Two folding blades have to be carried on a drone motor that turns at up to 5,600 rpm. Design the hub between them.

The datum is the motor's top face on its axis. That face has four M3 threads at x ±6.3, y ±13.6 and a round pilot, 14 mm in diameter and 3 mm high.

The blades pivot about upright M4 screws at x ±25. Each root is 8 mm thick and rounded to a 13 mm radius about its pivot; its sides run on outward 26 mm apart. With its washers and spring, each root needs 11.2 mm of height under a flat cover plate. It swings on a steel bush, 10 mm in diameter and 11.2 mm long, which its M4 screw clamps between your part and the plate. The M4 screws come down through that plate and must find their thread in your part. The M3 screws pass through plate and hub.

Each blade pulls outward with 1,650 N. It must fold at least 90 degrees to either side, and then meet a stop. Expect rain and spray. We build 1,800 a year.

The pull of 1,650 N per blade and the threads for the pivot screws set the material. I choose 7075-T6, whose threads are stronger than those of 6061. The hub is milled, tumbled and anodised.

The floor is 6.5 mm thick, which gives an M4 screw 1.6 diameters of thread. It is 22 mm wide with round ends about the pivots. At a pivot hole, 18 × 6.5 = 117 mm² remains. Even if the hub took the whole pull without the cover plate, plain tension there would be 14 MPa. The pull acts at the root's mid-height, 8.25 mm above the floor's, so bending would add 1,650 × 8.25 ÷ (18 × 6.5² ÷ 6) = 107 MPa. Together that is about 120 MPa, a quarter of the alloy's yield strength of some 500 MPa.

A centre block of 21 × 36 mm rises 11.2 mm above the floor and carries the cover plate level with the tops of the bushes. These take the clamp of the M4 screws, so the plate cannot crush the blades' washers. The block is also the stop. A straight root clears it by 1.5 mm, and a folding blade meets its 3 mm corner radius at 95 degrees.

The 14 mm bore runs right through and centres the hub on the pilot. Four 3.4 mm holes pass the M3 screws.

CAD program (build123d, mm):

```python
"""Propeller hub."""

import math
from build123d import *

M3_CLEAR = 3.4
SHAFT_HEAD = (14, 3)
HUB_SCREW_R, HUB_SCREW_ANGLE = 15, 65
HUB_T = 6.5
HUB_W = 22
HUB_BLOCK = (21, 36)
HUB_CORNER = 3
PIVOT_R = 25
ROOT_T = 8
SLIP_T = 1
THRUST_T = 1.5
SPRING_GAP = 0.7
BUSH_L = SLIP_T + ROOT_T + THRUST_T + SPRING_GAP  # the screw clamps the bush between hub and plate; a disc spring holds the root flat with 245 N, and it swings on the bush
HUB_H = HUB_T + BUSH_L
HANG = (Align.CENTER, Align.CENTER, Align.MAX)
SIDES = (1, -1)


def corners(x, y):
    return [(x, y), (-x, y), (-x, -y), (x, -y)]


def polar(radius, heading):
    return radius * math.cos(math.radians(heading)), radius * math.sin(math.radians(heading))


HUB_SCREWS = corners(*polar(HUB_SCREW_R, HUB_SCREW_ANGLE))


def holes(places, d, depth):
    """Holes that go down from each place."""
    with Locations(*places):
        Cylinder(d / 2, depth, align=HANG, mode=Mode.SUBTRACT)


def hub_outline():
    with BuildSketch() as outline:
        SlotCenterToCenter(2 * PIVOT_R, HUB_W)
        RectangleRounded(*HUB_BLOCK, HUB_CORNER)
        fillet([v for v in outline.vertices() if abs(abs(v.X) - HUB_BLOCK[0] / 2) + abs(abs(v.Y) - HUB_W / 2) < 0.01], 3.5)
        with Locations(*HUB_SCREWS):
            Circle(M3_CLEAR / 2, mode=Mode.SUBTRACT)
    return outline.sketch


with BuildPart() as hub:
    extrude(hub_outline(), HUB_T)
    with BuildSketch(Plane.XY.offset(HUB_T)):
        RectangleRounded(*HUB_BLOCK, HUB_CORNER)
    extrude(amount=HUB_H - HUB_T)
    holes([(*at, HUB_H) for at in HUB_SCREWS], M3_CLEAR, HUB_H)
    holes([(0, 0, HUB_H)], SHAFT_HEAD[0], HUB_H)
    holes([(side * PIVOT_R, 0, HUB_T) for side in SIDES], 4, HUB_T)

result = hub.part
```
